Folding propeller, lower half of the hub: it sits on the motor and carries three blades that swing freely. Heights are from its underside.

- It slips over a 5 mm shaft and rests on a 10 mm seat.
- Three hinges, 9.6 mm from the shaft and 120 degrees apart. Each blade's eye is 8.8 mm across and 3.85 mm high, with a 3.95 mm bore whose lower mouth is rounded by 0.8 mm.
- A separate upper plate lies from 5.5 to 7 mm. It can grip each hinge's tip and take half its load.
- A nut presses the two halves together with about 700 N, and the blades must stay free.
- Each blade pulls outward with 245 N at 29,000 rpm.
- Crashes break propellers, so it has to be cheap: 2,000 a year plus spares.

A cheap part with three hinges suggests moulding the hinge posts in one with the plate, so no pins are needed. I choose polycarbonate for its toughness.

The posts are 3.8 mm at the root, 0.15 mm under the eyes' bore, and rise to 7 mm, level with the top of the upper plate. Held at the foot alone, a post would exceed polycarbonate's yield of about 62 MPa at 245 N, so its tip, with a 0.15 mm lead, enters the upper plate. A fillet of 0.8 mm strengthens the root and fits under the eye's rounded mouth.

A central boss, 9.6 mm across, takes the nut's force: 700 N on 52 mm² is 13 MPa. It holds the plates 4 mm apart, so the 3.85 mm eyes keep 0.15 mm of play.

The plate is 1.5 mm thick. Posts and boss have half a degree of draft, and a blind core in each post thins the section so that it sinks less.

The model, in FreeCAD:

```python
"""Lower hub."""

import math
import FreeCAD as App
import Part
from FreeCAD import Vector

HUB_D = 28
HUB_HIGH = 7
HUB_PLATE = 1.5
HUB_BORE = 5.1
HUB_BOSS_D = 9.6
HUB_WAIST = 5.4
WAIST_FILLET = 1.5
HINGE_R = 9.6
HINGE_D = 3.8
EYE_D = HUB_D - 2 * HINGE_R
POST_FILLET = 0.8  # at a post's root, and in the mouth of the eye that sits over it
POST_CORE_D, POST_LEAD, RIB_WIDE, DRAFT, HUB_FILLET = 1.3, 0.15, 1.1, 0.5, 0.3


def polar(shape, start=0):
    """Three copies of a shape, evenly spaced about the hub's axis."""
    return [shape.rotated(Vector(), Vector(0, 0, 1), start + turn) for turn in (0, 120, 240)]


def hub_plan():
    lean = (HUB_WAIST - EYE_D / 2) / HINGE_R
    normal = Vector(lean, math.sqrt(1 - lean**2), 0)  # of a lobe's straight side
    far = Vector(HINGE_R, 0, 0) + normal * (EYE_D / 2)

    # the waist's fillet is centred midway between two lobes
    between = Vector(math.cos(math.radians(60)), math.sin(math.radians(60)), 0)
    reach = (HUB_WAIST + WAIST_FILLET) / normal.dot(between)
    near = between * reach - normal * WAIST_FILLET
    far_low, near_low = Vector(far.x, -far.y, 0), Vector(near.x, -near.y, 0)
    next_near = App.Rotation(Vector(0, 0, 1), 120).multVec(near_low)

    lobe = [
        Part.LineSegment(near_low, far_low).toShape(),
        Part.Arc(far_low, Vector(HUB_D / 2, 0, 0), far).toShape(),
        Part.LineSegment(far, near).toShape(),
        Part.Arc(near, between * (reach - WAIST_FILLET), next_near).toShape(),
    ]
    edges = [e.rotated(Vector(), Vector(0, 0, 1), turn) for turn in (0, 120, 240) for e in lobe]
    return Part.Face(Part.Wire(edges))


def post_d(z):
    """A hinge post's diameter, z above its root."""
    return HINGE_D - 2 * z * math.tan(math.radians(DRAFT))


def root_edges(shape, r_min, r_max):
    """The edges on top of the plate whose centres lie between two radii."""
    return [
        e for e in shape.Edges
        if abs(e.CenterOfMass.z - HUB_PLATE) < 1e-3
        and r_min < math.hypot(e.CenterOfMass.x, e.CenterOfMass.y) < r_max
    ]


high, post = HUB_HIGH - 2 * HUB_PLATE, HUB_HIGH - HUB_PLATE
lean = high * math.tan(math.radians(DRAFT))

plate = hub_plan().extrude(Vector(0, 0, HUB_PLATE))
# turned so that the cone's seam lies inside a rib
boss = Part.makeCone(HUB_BOSS_D / 2, HUB_BOSS_D / 2 - lean, high, Vector(0, 0, HUB_PLATE))
boss = boss.rotated(Vector(), Vector(0, 0, 1), 60)
posts = polar(Part.makeCone(HINGE_D / 2, post_d(post) / 2, post, Vector(HINGE_R, 0, HUB_PLATE)))

# the wedge narrows along y, then is stood up along z
rib_start = HUB_BORE / 2 + 1
rib = Part.makeWedge(
    rib_start, 0, -RIB_WIDE / 2 - lean, -RIB_WIDE / 2, rib_start + lean,
    HUB_WAIST, high, RIB_WIDE / 2 + lean, RIB_WIDE / 2, HUB_WAIST - lean,
)
rib = rib.rotated(Vector(), Vector(1, 0, 0), 90).translated(Vector(0, 0, HUB_PLATE))

hub = plate.multiFuse([boss] + posts + polar(rib, 60)).removeSplitter()
hub = hub.makeChamfer(POST_LEAD, [e for e in hub.Edges if e.CenterOfMass.z > HUB_HIGH - 1e-3])
hub = hub.makeFillet(HUB_FILLET, root_edges(hub, -1, HUB_WAIST + 0.1))
hub = hub.makeFillet(POST_FILLET, root_edges(hub, HINGE_R - 0.1, HINGE_R + 0.1))

bore = [
    Part.makeCylinder(HUB_BORE / 2, HUB_PLATE),
    Part.makeCone(HUB_BORE / 2, HUB_BORE / 2 + lean, high, Vector(0, 0, HUB_PLATE)),
]
core = Part.makeCone((POST_CORE_D + HINGE_D - post_d(post)) / 2, POST_CORE_D / 2, post, Vector(HINGE_R, 0, 0))
hub = hub.cut(bore + polar(core))

result = hub
Part.show(result)
```
